- Joins a spray nozzle to the tube that hangs it under a drone's rotor, and cools the nozzle's motor.
- Datum: the motor's upper end face, on its axis; heights go up.
- Motor: 35 mm in diameter. It loses up to 40 W through that face. A plug 12 mm in diameter stands 14 mm up from its middle.
- Thermal pad: 34 mm outside, 16 inside and 1 mm thick, lying on the face. It works when pressed to 0.8 mm.
- Housing: its rim is at 0.8 mm, with holes for 2.9 x 13 mm pan-head tapping screws on a 21.5 mm radius at 60°, 180° and 300°.
- Hanging tube: aluminium, 30 mm outside, ending at 6 mm, with a 4.5 mm cross hole at 17 mm, which runs from 90° to 270°.
- A valve stem 8.4 mm in diameter stands 31 mm off the axis at 0°.
- Wet with crop chemicals; 800 a year.

Heat decides the material. The motor's 40 W has to reach the hanging tube, so the cap is turned from 6061-T6 bar, not moulded.

Its flat underside meets the housing's rim and presses the pad to 0.8 mm. Over the pad's 707 mm², at 5 W/mK, that is 0.23 K/W, or 9 K at 40 W. A floor 5.2 mm thick leads the heat outward to the tube, which sits 22 mm deep in a 30.04 mm socket with thermal paste.

A 16 mm hole through the floor passes the 12 mm plug. The flange is 52 mm across: wide enough for the three screws and still 0.8 mm clear of the valve stem. The screw heads sink into milled seats with 3.5 mm of metal under them.

Above the flange the cap narrows to a 35.6 mm collar. Two spot faces on it seat an M4 cross bolt, which holds the nozzle on. Anodising protects it.

CAD program (CadQuery, mm):

```python
"""Nozzle cap. It presses a gap pad on the motor's end and leads the heat into the stalk (the hanging tube), on which it is set with thermal paste.
The brief's datum, the motor's upper end face, lies at z = -212."""

import math
import cadquery as cq

SIDES = (1, -1)  # the two ends of the cross bolt
CLEAR = {3: 3.4, 4: 4.5, 5: 5.5, 6: 6.6, 8: 9}
STALK_D = 30
STALK_END = -206
STALK_BOLTS = (-70, -195)
STALK_SEAT = 17
STALK_SOCKETS = (42, 22)
NOZZLE_D = 50
NOZZLE_TOP = -211.2
NOZZLE_SCREW_R, NOZZLE_SCREW_ANGLES = 21.5, (60, 180, 300)
NOZZLE_SCREWS = [(NOZZLE_SCREW_R * math.cos(math.radians(a)), NOZZLE_SCREW_R * math.sin(math.radians(a))) for a in NOZZLE_SCREW_ANGLES]

CAP_MOUTH, CAP_SCREW_Z, CAP_BORE, CAP_COLLAR = STALK_END + STALK_SOCKETS[1], NOZZLE_TOP + 3.5, 16, STALK_D / 2 + 2.8
NOZZLE_CAP_OUTSIDE = [(CAP_COLLAR - 0.4, CAP_MOUTH), (CAP_COLLAR, CAP_MOUTH - 0.4), (CAP_COLLAR, NOZZLE_TOP + 11), (NOZZLE_D / 2 + 1, NOZZLE_TOP + 5),
                      (NOZZLE_D / 2 + 1, NOZZLE_TOP)]
NOZZLE_CAP_INSIDE = [(STALK_D / 2 + 0.52, CAP_MOUTH), (STALK_D / 2 + 0.02, CAP_MOUTH - 0.5), (STALK_D / 2 + 0.02, STALK_END), (CAP_BORE / 2, STALK_END),
                     (CAP_BORE / 2, NOZZLE_TOP)]

cap = (
    cq.Workplane("XZ")
    .polyline([*NOZZLE_CAP_OUTSIDE, *NOZZLE_CAP_INSIDE[::-1]])
    .close()
    .revolve(360, (0, 0), (0, 1))
)

# nozzle screws, with flat seats for their heads
cap = (
    cap.copyWorkplane(cq.Workplane("XY", origin=(0, 0, CAP_SCREW_Z + 7)))
    .pushPoints(NOZZLE_SCREWS)
    .cboreHole(3.2, 6.5, 7)
)

# flat seats of the cross bolt
for k in SIDES:
    seat = (
        cq.Workplane("XZ", origin=(0, k * STALK_SEAT, STALK_BOLTS[1]))
        .circle(10 / 2)
        .extrude(-k * (CAP_COLLAR - STALK_SEAT + 1))
    )
    cap = cap.cut(seat)

# cross bolt
bolt = cq.Workplane("XZ", origin=(0, 0, STALK_BOLTS[1])).circle(CLEAR[4] / 2).extrude(19, both=True)
cap = cap.cut(bolt)

result = cap
```
